Drive comes to a miniature lead screw through this wheel. The datum is the screw's front end, and distances run rearwards along its axis. The seat is 1.2 mm in diameter and 1.3 mm long, with fine rolled ridges 0.04 mm proud; behind it is a 1.45 mm shoulder. A fixed wall begins at 1.8 mm.

The driving pinion has 16 teeth, module 0.22, 20°, profile shift +0.25, addendum 1.1 modules. It lies 5.17 mm off the axis and spans from -0.5 to 1.4 mm. The screw must turn 1.875 times slower than the pinion, up to 26,700 rpm, and sees 1.2 mN·m when stalled. Starts and reversals are constant, so keep it light. Plan for 50,000 a year, used at -10 to 45 °C.

The ratio sets 30 teeth, and with the same shift as the pinion the tip diameter is 7.19 mm.

At 1.2 mN·m the tooth force on the 3.3 mm pitch radius is 0.36 N. A rim 0.85 mm wide then sees roughly 6 MPa at the tooth root, which PA6 carries easily. Moulding it also keeps the inertia low, and that helps the quick reversals.

A rim that thin would give the seat little to hold, so a 2.6 mm hub brings the length to 1.3 mm, the whole seat. Round the bore it leaves 0.7 mm of nylon for the ridges to bite into, and a 0.2 mm fillet joins it to the rim. The bore is 1.19 mm, a light press, countersunk at the hub end, which goes on first. The hub ends at the shoulder, 0.5 mm clear of the wall.

CAD program (build123d, mm):

```python
"""Gear."""

from math import acos, cos, pi, radians, sin, tan
from build123d import *

MODULE, PRESSURE_ANGLE, SHIFT, BACKLASH = 0.22, 20, 0.25, 0.04
GEAR_TEETH = 30
ADDENDUM, DEDENDUM = 1.1, 1.35  # in modules: long teeth stay in mesh on moulded centres
GEAR_W = 0.85
HUB_D, GEAR_L = 2.6, 1.3
LEAD_IN, HUB_R = 0.15, 0.2
PRESS = 0.01
DRAFT = 1
SEAT_D = 1.2


def gear_section(teeth, turn=0):
    """Involute teeth; unturned, one points along +X."""
    pitch_r, alpha = MODULE * teeth / 2, radians(PRESSURE_ANGLE)
    base_r, tip_r, root_r = pitch_r * cos(alpha), pitch_r + MODULE * (ADDENDUM + SHIFT), pitch_r - MODULE * (DEDENDUM - SHIFT)
    thickness = MODULE * (pi / 2 + 2 * SHIFT * tan(alpha)) - BACKLASH / 2

    def flank(r, side, k):
        roll = acos(min(base_r / r, 1))
        angle = radians(turn) + 2 * pi * k / teeth + side * (thickness / (2 * pitch_r) + tan(alpha) - alpha - tan(roll) + roll)
        return r * cos(angle), r * sin(angle)

    radii = (root_r, (root_r + tip_r) / 2, tip_r)
    with BuildSketch() as section:
        with BuildLine():
            for k in range(teeth):
                ThreePointArc([flank(r, -1, k) for r in radii])
                RadiusArc(flank(tip_r, -1, k), flank(tip_r, 1, k), -tip_r)
                ThreePointArc([flank(r, 1, k) for r in reversed(radii)])
                RadiusArc(flank(root_r, 1, k), flank(root_r, -1, k + 1), -root_r)
        make_face()
        fillet([v for v in section.vertices() if Vector(v).length < root_r + MODULE / 10], MODULE / 4)
    return section.sketch


with BuildPart() as gear:
    extrude(gear_section(GEAR_TEETH, 90), amount=GEAR_W)
    with BuildSketch(Plane.XY.offset(GEAR_W)):
        Circle(HUB_D / 2)
    extrude(amount=GEAR_L - GEAR_W, taper=DRAFT)
    fillet([e for e in gear.edges().group_by(Axis.Z)[2] if e.is_closed], HUB_R)
    with Locations((0, 0, GEAR_L)):
        CounterSinkHole((SEAT_D - PRESS) / 2, (SEAT_D - PRESS) / 2 + LEAD_IN, counter_sink_angle=60)

result = gear.part
```
